- Covers and carries a small circuit board that reads the knee angle in a leg brace, on the leg's side of the knee unit's frame.
- Datum: knee axis on the frame's back face, X back, Y up; z is negative toward the leg.
- A magnet of 6 mm sits in the knee pin on the axis, its face at z = -2.2.
- Board: 1 thick, 15 wide, from Y -5.5 to 17, with its two lower corners cut off from X ±5, Y -5.5 to X ±7.5, Y -2. Its face toward the magnet belongs at z = -4.4.
- The frame has two M2.5 threads, 6.2 deep, at X ±6.3, Y 21, and a 7 mm cable hole at X 2, Y 31.
- Screws: M2.5 x 10 with button heads, 4.75 wide and 1.375 high.
- Free depth behind the frame: 9.
- Sweat, drips and cloth rubbing past; no load beyond a knock.
- 400 a year.

The board must lie at a set distance from the magnet, so the cap's floor is its seat. With the board's back at z = -5.4 and a 1.6 mm floor, the cap is 7 mm deep and stays within the 9 mm. The board is glued to that floor, 2.2 mm from the magnet.

In plan it is a rounded shape, wide over the axis and tapering up past the screws to enclose the cable hole, with a 1.6 mm wall all round. Two 6.6 mm posts stand on the frame at the screws, so tightening can't bend the floor and shift the board. The screw heads sink 1.4 mm, and nothing rubs on the leg's side.

I print it in ASA, which stands sweat and sunlight. It lies floor down and open upward, so only the two recesses for the screw heads need support: they open onto the bed, and each head's seat is a ring 1.1 mm wide that would otherwise print over air. The support is picked out before the cap is fitted.

The part in FreeCAD (millimetres):

```python
"""Sensor cap."""

import FreeCAD as App
import Part
from FreeCAD import Vector
from math import acos, atan2, cos, degrees, hypot, radians, sin

SENSOR_CAP = ((0, 0, 9.8), (3.5, 21, 6.5), (2, 31, 6), (-3.5, 21, 6.5))
SENSOR_SCREWS = ((-6.3, 21), (6.3, 21))
SENSOR_SEAT = -5.6
SENSOR_DEEP = 7
ANGLE_Z = -5.4


def polar(r, angle, centre=(0, 0)):
    return Vector(centre[0] + r * cos(radians(angle)), centre[1] + r * sin(radians(angle)), 0)


def belt(*wheels):
    """A face inside a line drawn taut, anticlockwise, round circles (x, y, radius)."""
    spans = []
    for (ax, ay, ar), (bx, by, br) in zip(wheels, wheels[1:] + wheels[:1]):
        out = degrees(atan2(by - ay, bx - ax) - acos((ar - br) / hypot(bx - ax, by - ay)))
        spans.append((out, polar(ar, out, (ax, ay)), polar(br, out, (bx, by))))
    edges = []
    for (x, y, r), (came, _, start), (goes, end, onward) in zip(wheels, spans[-1:] + spans[:-1], spans):
        turn = (goes - came) % 360
        edges.append(Part.Arc(start, polar(r, came + turn / 2, (x, y)), end).toShape())
        edges.append(Part.LineSegment(end, onward).toShape())
    return Part.Face(Part.Wire(edges))


def shrunk(wheels, by):
    return [(x, y, r - by) for x, y, r in wheels]


def prism(face, z0, z1):
    return face.translated(Vector(0, 0, z0)).extrude(Vector(0, 0, z1 - z0))


def cylinders(d, z0, z1, places):
    return [Part.makeCylinder(d / 2, z1 - z0, Vector(x, y, z0)) for x, y in places]


cap = prism(belt(*SENSOR_CAP), -SENSOR_DEEP, 0)
cap = cap.cut(prism(belt(*shrunk(SENSOR_CAP, 1.6)), ANGLE_Z, 0))
cap = cap.multiFuse(cylinders(6.6, ANGLE_Z, 0, SENSOR_SCREWS)).removeSplitter()
cap = cap.cut(cylinders(2.8, -SENSOR_DEEP, 0, SENSOR_SCREWS))
cap = cap.cut(cylinders(5, -SENSOR_DEEP, SENSOR_SEAT, SENSOR_SCREWS))

result = cap.removeSplitter()
Part.show(result)
```
